- Front end of a sealed servo motor: holds the shaft's front bearing and bolts the motor to a machine.
- Datum: mounting face z = 0 on the shaft axis, z rearward, mm.
- Machine: 96 square seat, corners on a 120 circle; pilot 80 j6, 3 high; four M6 on a 100 circle at 45°, driven from behind on 11 mm washers.
- Bearing: 47 outside, z 8 to 22, sliding. Behind it a 2.2 high wave washer and 0.5 shim; 0.8 ahead a DIN 472 circlip; round it a 1.5 O-ring.
- Stator at z = 28: cross 96 over 59 wide arms, 82 recess 2 deep, sealed joint. M5 tie screws at (42, -23) and each quarter turn, tips at z = 9.
- Potted winding from z = 20.5, 51.4 to 77 across; rotor from z = 27.
- 580 N radial at the bearing, 10.5 N m torque, IP64.
- 20,000 a year.

The winding and the bearing want the same length, so the hub runs inside the winding: its nose is 50.4 mm across, 0.5 mm clear all round, and ends at z = 26.2, just short of the rotor.

I die-cast it in A380, then turn both sides, because the pilot, the bearing seat and the 81.96 mm spigot need fits that a casting can't hold. The flange is 10 mm thick, spot-faced 12 mm across so that 6.5 mm stays under each screw head. Ribs 4 mm wide at the foot tie the hub to the outer wall.

The tie threads start 10 mm below the joint, which gives the screws 9 mm of aluminium. The bearing seat is 47.02 mm with grooves for the circlip and the O-ring, and a 1.5 mm lip backs the shim. The joint's O-ring groove is 1.15 mm deep, so a 1.5 mm cord is squeezed by 0.35 mm.

The part in build123d (millimetres):

```python
"""Front shield."""

import functools
import math
from build123d import *

FRAME = 96
ARM = 59
HOLLOW_R = 7
EDGE_R = 2
STACK_AT = 28
DRAFT = 0.6  # outside
CORE_DRAFT = 1.3
STOCK = 0.5  # on machined faces
CAST_R = 1  # inside corners
ROOM_R = 39.3  # room for the end turns, with a lobe into each arm
LOBE_TOP, LOBE_NARROW, LOBE_WIDE, LOBE_SLANT = 42.7, 12.5, 24.2, 30
LOBE_R, LOBE_BLEND = 3, 8
ROOM_MORE = 0.6  # widens the room all round, to keep the corners thin
RIB = 4
REGISTER_D = 82
SPIGOT_PLAY, SPIGOT_L = 0.04, 1.8
LEAD_IN = 0.4
EDGE_BREAK = 0.3  # on the cut edges that a hand meets
GROOVE_W = 2
GROOVE_DEEP = 1.15
GROOVE_OFF = 2.8
FLANGE_T, FLANGE_D, FLANGE_EDGE = 10, 120, 0.8
FIXING_PCD, FIXING_D = 100, 7
HEAD_SEAT_D, HEAD_SEAT = 12, 6.5  # spot-faced round each hole from behind, for an ISO 4762 head on an ISO 7092 washer
CORNER_POCKET_D = 13.8  # cored into the back of each corner, in line with its hollow
PILOT_D, PILOT_L = 80, 3
RECESS_D, RECESS_FLOOR = 74, 3
HUB_D, HUB_FACE = 53, 1
HUB_NOSE_D, HUB_NOSE_AT = 50.4, 19.5  # where the hub reaches into the potted winding
SHIELD_FLOOR, SHIELD_RIB_TOP = 6, 18
TIE_AT = (42, -23)
TIE_RELIEF = 10
CORED_D = 6.8  # the tie holes' cored mouths are 0.4 narrower
PITCH = {3: 0.5, 4: 0.7, 5: 0.8, 6: 1}
TIE_TAP, TIE_DRILL = 10.5, 13.2  # depths below the relief
FRONT_BEARING, FRONT_BEARING_AT = (20, 47, 14, 28.6), 8  # 6204-2RS C3
FRONT_BEARING_END = FRONT_BEARING_AT + FRONT_BEARING[2]
SEAT_PLAY = 0.02  # H7 bores
WAVE_HIGH = 2.2
SHIM_T = 0.5
BORE_CLIP_GROOVE = 49.5
BORE_CLIP_SLOT = 1.85
FLOAT = 0.8  # room for half a lamination in the stack's length, and for the shaft to grow
LIP_D, LIP_T = 40, 1.5  # the wave washer's shoulder
SEAT_GROOVE_D, SEAT_GROOVE_AT = 49.5, 11  # an O-ring seals the floating seat and keeps the outer ring from creeping
BORE_CLIP_AT = FRONT_BEARING_AT - FLOAT - BORE_CLIP_SLOT
SHIM_AT = FRONT_BEARING_END + WAVE_HIGH
LIP_AT = SHIM_AT + SHIM_T
HUB_END = LIP_AT + LIP_T
LOW = (Align.CENTER, Align.CENTER, Align.MIN)


def polar(radius, angle):
    return radius * math.cos(math.radians(angle)), radius * math.sin(math.radians(angle))


def spun(point, angle):
    """The point turned about the origin."""
    c, s = polar(1, angle)
    return (point[0] * c - point[1] * s, point[0] * s + point[1] * c, *point[2:])


def pinwheel(point):
    """The same place in each of the four arms."""
    return [spun(point, 90 * k) for k in range(4)]


def rounded_polygon(corners):
    """A sketch through corners (x, y, radius)."""
    with BuildSketch() as shape:
        Polygon(*[c[:2] for c in corners], align=None)
        for radius in sorted({c[2] for c in corners} - {0}):
            fillet([v for v in shape.vertices() if any(c[2] == radius and math.dist((v.X, v.Y), c[:2]) < 1e-4 for c in corners)], radius)
    return shape.sketch


def half_section(points):
    """A sketch through (radius, z), to be revolved about z."""
    with BuildSketch(Plane.XZ) as shape:
        Polygon(*points, align=None)
    return shape.sketch


def drafted(sketch, start, end, angle, tip=0):
    """A prism from z = start to z = end that narrows by the draft angle; tip rounds its far edge."""
    with BuildPart() as prism:
        extrude(sketch, amount=abs(end - start), dir=(0, 0, 1), taper=angle)
        if tip:
            fillet(prism.edges().group_by(Axis.Z)[-1], tip)
    return Pos(0, 0, start) * (prism.part if end > start else prism.part.mirror(Plane.XY))


def cone(d, start, end, angle=CORE_DRAFT, tip=0):
    """A drafted boss or core pin, d across at z = start."""
    with BuildSketch() as disc:
        Circle(d / 2)
    return drafted(disc.sketch, start, end, angle, tip)


def roots(part, reach, z):
    """The edges round the foot of a boss that stands on the floor at z."""
    return [edge for edge in part.edges() if all(abs(p.Z - z) < 1e-4 and math.hypot(p.X, p.Y) < reach + 0.1 for p in (edge @ 0, edge @ 0.5, edge @ 1))]


def rims(part, z):
    """The full circles that lie at z, from the smallest to the largest."""
    return part.edges().filter_by(GeomType.CIRCLE).filter_by(lambda edge: edge.is_closed and abs(edge.arc_center.Z - z) < 1e-4).sort_by(SortBy.RADIUS)


def tapped(d, tap, drill):
    """A blind tapped hole from z = 0 downward, with its tap drill's point."""
    core = (d - PITCH[d]) / 2
    with BuildPart() as hole:
        revolve(half_section([(0, 0), (d / 2, 0), (d / 2, -tap), (core, -tap), (core, -drill), (0, -drill - core * math.tan(math.radians(20)))]), Axis.Z)
    return hole.part


def cross_corners():
    arm = [(FRAME / 2, -ARM / 2, EDGE_R), (FRAME / 2, ARM / 2, EDGE_R), (ARM / 2, ARM / 2, HOLLOW_R)]
    return [spun(c, 90 * k) for k in range(4) for c in arm]


def cross():
    return rounded_polygon(cross_corners())


def lobe_side(half, slant, grow):
    """Where the arcs and the line of a lobe's side meet, from its top down to the round of the room."""
    normal, along = Vector(*polar(1, 90 - slant)), Vector(*polar(1, -slant))
    out = normal.dot(Vector(LOBE_TOP, half))
    tip = Vector(LOBE_TOP - LOBE_R, half - LOBE_R * math.tan(math.radians(45 - slant / 2)))
    blend = normal * (out + LOBE_BLEND) + along * math.sqrt((ROOM_R + LOBE_BLEND) ** 2 - (out + LOBE_BLEND) ** 2)
    points = [tip + Vector(LOBE_R + grow, 0), tip + normal * (LOBE_R + grow), blend - normal * (LOBE_BLEND - grow), blend.normalized() * (ROOM_R + grow)]
    return [(p.X, p.Y) for p in points]


def room_path(wide, grow=0):
    """Inside of the castings, anticlockwise, as (x, y, radius of the arc that ends there; 0 for a line).
    Each lobe slants past a screw on one side, and if wide it fills the arm's other corner."""
    slanted = lobe_side(LOBE_NARROW, LOBE_SLANT, grow)
    points = [(x, -y) for x, y in reversed(slanted)] + (lobe_side(LOBE_WIDE, 0, grow) if wide else slanted)
    radii = [ROOM_R + grow, grow - LOBE_BLEND, 0, LOBE_R + grow, 0, LOBE_R + grow, 0, grow - LOBE_BLEND]
    return [spun((*p, r), 90 * k) for k in range(4) for p, r in zip(points, radii)]


def room(wide, grow=0):
    path = room_path(wide, grow)
    with BuildSketch() as shape:
        with BuildLine():
            for start, (x, y, radius) in zip(path[-1:] + path, path):
                if radius:
                    RadiusArc(start[:2], (x, y), -radius)
                else:
                    Line(start[:2], (x, y))
        make_face()
    return shape.sketch


def groove(wide):
    """The O-ring's groove round the room."""
    return room(wide, GROOVE_OFF + GROOVE_W / 2) - room(wide, GROOVE_OFF - GROOVE_W / 2)


def spigot_cut(way):
    """What the tool takes off a joint face at z = 0 and round its spigot, which points along way."""
    r, far = (REGISTER_D - SPIGOT_PLAY) / 2, FLANGE_D / 2
    points = [(far, 0), (r, 0), (r, SPIGOT_L - LEAD_IN), (r - LEAD_IN, SPIGOT_L), (ROOM_R - 2, SPIGOT_L), (ROOM_R - 2, SPIGOT_L + 1), (far, SPIGOT_L + 1)]
    return half_section([(x, way * z) for x, z in points])


@functools.cache
def front_shield_casting():
    back = STACK_AT + STOCK
    with BuildSketch() as flange:
        Rectangle(FRAME, FRAME)
        Circle(FLANGE_D / 2, mode=Mode.INTERSECT)
        fillet(flange.vertices(), EDGE_R)
    with BuildSketch() as ribs:
        Rectangle(2 * LOBE_TOP + 3, RIB)
        Rectangle(RIB, 2 * LOBE_TOP + 3)
    with BuildPart() as casting:
        add(drafted(cross(), FLANGE_EDGE, back, DRAFT))
        add(drafted(flange.sketch, FLANGE_EDGE, FLANGE_T, DRAFT))
        add(drafted(flange.sketch, FLANGE_EDGE, -STOCK, 45))
        add(cone(PILOT_D + 3 * STOCK, -STOCK, -PILOT_L - STOCK, 3))
        add(cone(REGISTER_D + 3 * STOCK, back, back + SPIGOT_L, 3))
        add(drafted(room(True, ROOM_MORE), back + SPIGOT_L, SHIELD_FLOOR, CORE_DRAFT, CAST_R), mode=Mode.SUBTRACT)
        add(drafted(ribs.sketch, SHIELD_FLOOR - 1, SHIELD_RIB_TOP, 2))
        add(cone(RECESS_D, -PILOT_L - STOCK, RECESS_FLOOR, 2, CAST_R), mode=Mode.SUBTRACT)
        add(cone(HUB_D + 0.4, RECESS_FLOOR, HUB_FACE - STOCK, 3))
        add(cone(HUB_D + 0.4, RECESS_FLOOR, HUB_NOSE_AT))
        add(cone(HUB_NOSE_D, HUB_NOSE_AT, HUB_END + STOCK))
        fillet(roots(casting, HUB_D / 2 + 1, RECESS_FLOOR) + roots(casting, HUB_D / 2 + 1, SHIELD_FLOOR), CAST_R)
        add(cone(FRONT_BEARING[1] - STOCK, HUB_FACE - STOCK, LIP_AT - STOCK), mode=Mode.SUBTRACT)
        add(cone(LIP_D - 2 * STOCK, LIP_AT - STOCK, HUB_END + STOCK, 3), mode=Mode.SUBTRACT)
        with PolarLocations(FIXING_PCD / 2, 4, 45):
            add(cone(FIXING_D - STOCK, -STOCK, HEAD_SEAT + STOCK), mode=Mode.SUBTRACT)
        with Locations(*pinwheel((ARM / 2 + HOLLOW_R, ARM / 2 + HOLLOW_R))):
            add(cone(CORNER_POCKET_D, FLANGE_T, HEAD_SEAT + STOCK, 3), mode=Mode.SUBTRACT)
        with Locations(*pinwheel(TIE_AT)):
            add(cone(CORED_D - 0.4, back, STACK_AT - TIE_RELIEF, 2), mode=Mode.SUBTRACT)
            add(cone(4, STACK_AT - TIE_RELIEF, STACK_AT - TIE_RELIEF - TIE_DRILL + STOCK, 1.5), mode=Mode.SUBTRACT)
    return casting.part


seat, far, clip = (FRONT_BEARING[1] + SEAT_PLAY) / 2, FLANGE_D / 2 + 1, BORE_CLIP_AT
with BuildPart() as shield:
    add(front_shield_casting())
    revolve(half_section([(far, 0), (PILOT_D / 2, 0), (PILOT_D / 2, LEAD_IN - PILOT_L), (PILOT_D / 2 - LEAD_IN, -PILOT_L), (0, -PILOT_L), (0, -PILOT_L - 1), (far, -PILOT_L - 1)]), Axis.Z, mode=Mode.SUBTRACT)
    revolve(half_section([(0, 0), (HUB_D / 2 + 1, 0), (HUB_D / 2 + 1, HUB_FACE), (seat + LEAD_IN, HUB_FACE), (seat, HUB_FACE + LEAD_IN),
                          (seat, clip), (BORE_CLIP_GROOVE / 2, clip), (BORE_CLIP_GROOVE / 2, clip + BORE_CLIP_SLOT), (seat, clip + BORE_CLIP_SLOT),
                          (seat, SEAT_GROOVE_AT), (SEAT_GROOVE_D / 2, SEAT_GROOVE_AT), (SEAT_GROOVE_D / 2, SEAT_GROOVE_AT + GROOVE_W), (seat, SEAT_GROOVE_AT + GROOVE_W),
                          (seat, LIP_AT), (LIP_D / 2, LIP_AT), (LIP_D / 2, HUB_END), (HUB_D / 2 + 1, HUB_END), (HUB_D / 2 + 1, STACK_AT), (0, STACK_AT)]), Axis.Z, mode=Mode.SUBTRACT)
    revolve(Pos(0, 0, STACK_AT) * spigot_cut(1), Axis.Z, mode=Mode.SUBTRACT)
    extrude(Pos(0, 0, STACK_AT) * groove(True), amount=GROOVE_DEEP, dir=(0, 0, -1), mode=Mode.SUBTRACT)
    with PolarLocations(FIXING_PCD / 2, 4, 45):
        Cylinder(FIXING_D / 2, FLANGE_T, align=LOW, mode=Mode.SUBTRACT)
        with Locations((0, 0, HEAD_SEAT)):
            Cylinder(HEAD_SEAT_D / 2, STACK_AT, align=LOW, mode=Mode.SUBTRACT)
    with Locations(*pinwheel((*TIE_AT, STACK_AT - TIE_RELIEF))):
        add(tapped(5, TIE_TAP, TIE_DRILL), mode=Mode.SUBTRACT)
    chamfer([edge for edge in rims(shield, 0) if abs(edge.radius - FIXING_D / 2) < 1e-4], EDGE_BREAK)
    recess, hub, c = rims(shield, -PILOT_L)[0].radius, rims(shield, HUB_FACE)[-1].radius, EDGE_BREAK
    revolve(half_section([(recess + c, -PILOT_L), (recess - c, -PILOT_L), (recess - c, 2 * c - PILOT_L)]), Axis.Z, mode=Mode.SUBTRACT)
    revolve(half_section([(hub - c, HUB_FACE), (hub + c, HUB_FACE), (hub + c, HUB_FACE + 2 * c)]), Axis.Z, mode=Mode.SUBTRACT)

result = shield.part
```
